- What it does: join the welded sheet-steel cover of a mobile robot to its floor plate, at one of five places.
- Cover: a vertical wall of 1.5 mm steel. Its inner face is the datum.
- Floor plate: an M4 thread 37 mm inward from the datum.
- Welding distorts the cover, so each joint must allow 2 mm of sideways shift in every direction.
- Height is set with round shims, 18 mm across, between floor plate and part. They are centred on the thread and must stay fully covered.
- The screw has a captive washer 12 mm across.
- Load: 20 N of cover weight and a 100 N press on the cover's edge.
- Indoors, coated together with the cover.
- Yearly need: 1,500.

A flat tab is enough, laser-cut from 3 mm S235 and welded to the cover along its straight 36 mm edge.

The hole is 8 mm for an M4 screw, which gives the 2 mm of shift in every direction. The 12 mm washer still covers it at the limit. The tab is 48 mm long, so 11 mm lies beyond the hole's centre. That is the shim's 9 mm radius plus the 2 mm of shift. The two inner corners are rounded by 6 mm.

At the weld, 120 N × 37 mm on 36 × 3²/6 = 54 mm³ gives 82 MPa, about a third of the steel's yield.

The part in CadQuery (millimetres):

```python
"""Shell foot."""

import cadquery as cq

FOOT_TAB = (48, 36)
FOOT_TAB_HOLE = 37
FOOT_TAB_T = 3
FOOT_TAB_BORE = 8


result = (
    cq.Workplane("XY")
    .box(*FOOT_TAB, FOOT_TAB_T, centered=(False, True, False))
    .edges("|Z and >X")
    .fillet(6)
    .cut(
        cq.Workplane("XY")
        .center(FOOT_TAB_HOLE, 0)
        .circle(FOOT_TAB_BORE / 2)
        .extrude(FOOT_TAB_T)
    )
)
```
